A toy quadcopter's removable battery pack is an open ABS tray that needs a lid. Users must never be able to open it.

Interfaces, with z = 0 at the tray's rim:
- Tray: 33 x 60 mm outside, 3 mm corner radius, 0.9 mm walls.
- Cell: 30 x 50 mm, its edges rounded by 1.5 mm, top face at z = -1.0, rear end 2 mm short of the tray's outside. It may swell a little with age, and nothing may press on it.
- Connector: 12 mm wide, in the middle of the front end, reaching almost to the rim. Its nose sits in a notch in the tray's front wall, 10.6 mm wide at the rim, and must stay free to move a little.
- The pack slides lengthwise into a bay whose ceiling is at z = 1.1. It mustn't catch on the way in.
- A label goes on the outside.

The pack weighs 32 g and gets dropped from half a metre. Production is 100,000 a year.

The tray is ABS, so an ABS lid can be welded to it ultrasonically, and then there is nothing for a user to undo. It is injection moulded, with the sprue in the middle of the outside, where the label hides it.

The lid is a flat plate, 33 x 60 x 0.9 mm, which leaves 0.16 mm under the bay's ceiling once the weld has lifted it by 0.04 mm. Its upper edge has a 0.4 mm chamfer and its sides lean by 3°, so it doesn't catch in the bay. The label lies in that 0.16 mm too, so it may be at most 0.1 mm thick, and the sprue must be cut off flush under it.

Six low ribs on the underside locate it in the tray for welding: one 48 mm long on each side and two 5 mm long at each end. They stand 0.1 mm inside the tray's walls. The front pair leaves the middle free for the connector. The ribs are 0.8 mm deep, so once welded they end 0.24 mm above the cell's top face, and the plate itself leaves 1.04 mm for swelling. The side ribs reach 0.1 mm over the cell's long edges, but these are rounded and lie over 1.1 mm below the ribs there.

A ridge on the underside starts the ultrasonic weld. Without it, flat on the tray's flat rim, the lid would melt unevenly, and could come open in a drop. The ridge is of triangular section, 0.25 mm high and 0.3 mm wide, with its nearly sharp crest 0.45 mm in from the edge, over the middle of the rim. It runs all round but for 12 mm in the middle of the front end, so that the connector isn't welded fast. Melted flat, it lifts the lid by about 0.04 mm, which with the label still leaves 0.06 mm under the bay's ceiling.

The part in build123d (millimetres):

```python
"""Pack lid."""

import math
from build123d import *

WALL = 0.9
DRAFT = 0.6
PACK_W = 33
PACK_FRONT = -20
PACK_REAR = 40
PACK_CORNER = 3
TRAY_WALL = WALL
RIDGE_W, RIDGE_H, RIDGE_CREST, RIDGE_GAP = 0.3, 0.25, 0.02, 12  # starts the ultrasonic weld; the gap is at the connector


def slope(degrees):
    return math.tan(math.radians(degrees))


def blade(x0, x1, y0, y1, z0, z1, draft=DRAFT):
    """A rib or a blade of the tool, to size at z0 and wider by its draft toward z1; one draft, or one each for x0, x1, y0 and y1."""
    left, right, front, rear = (abs(z1 - z0) * slope(angle) for angle in (draft if isinstance(draft, tuple) else 4 * [draft]))
    tip = [(x0, y0, z0), (x1, y0, z0), (x1, y1, z0), (x0, y1, z0)]
    root = [(x0 - left, y0 - front, z1), (x1 + right, y0 - front, z1), (x1 + right, y1 + rear, z1), (x0 - left, y1 + rear, z1)]
    sides = [(tip[k - 1], tip[k], root[k], root[k - 1]) for k in range(4)]
    return Solid(Shell([Face(Wire.make_polygon(corners)) for corners in (tip, root, *sides)]))


def pack_box(inset, z0, z1, draft):
    """The pack's outline moved in by inset, to size at z0 and narrower by its draft toward z1."""
    with BuildPart() as box:
        with BuildSketch(Plane.XY.offset(z0)):
            with Locations((0, (PACK_FRONT + PACK_REAR) / 2)):
                RectangleRounded(PACK_W - 2 * inset, PACK_REAR - PACK_FRONT - 2 * inset, max(PACK_CORNER - inset, 0.4))
        extrude(amount=z1 - z0, taper=draft)
    return box.part


with BuildPart() as ridge:  # over the middle of the tray's rim
    lean = math.degrees(math.atan((RIDGE_W - RIDGE_CREST) / 2 / RIDGE_H))
    add(pack_box((TRAY_WALL - RIDGE_W) / 2, 0, -RIDGE_H, lean))
    add(pack_box((TRAY_WALL + RIDGE_CREST) / 2, -RIDGE_H, 0, lean), mode=Mode.SUBTRACT)
    add(blade(-RIDGE_GAP / 2, RIDGE_GAP / 2, PACK_FRONT, PACK_FRONT + TRAY_WALL, 0, -WALL), mode=Mode.SUBTRACT)

with BuildPart() as lid:
    add(pack_box(0, 0, WALL, 3))
    chamfer(lid.edges().group_by(Axis.Z)[-1], 0.4)
    add(ridge.part)
    for y in (PACK_FRONT + TRAY_WALL + 0.4, PACK_REAR - TRAY_WALL - 0.4):
        add([blade(x - 2.5, x + 2.5, y - 0.3, y + 0.3, -0.8, 0) for x in (-PACK_W / 2 + TRAY_WALL + 5, PACK_W / 2 - TRAY_WALL - 5)])
    add([blade(x - 0.3, x + 0.3, PACK_FRONT + 6, PACK_REAR - 6, -0.8, 0) for x in (-PACK_W / 2 + TRAY_WALL + 0.4, PACK_W / 2 - TRAY_WALL - 0.4)])

result = lid.part
```
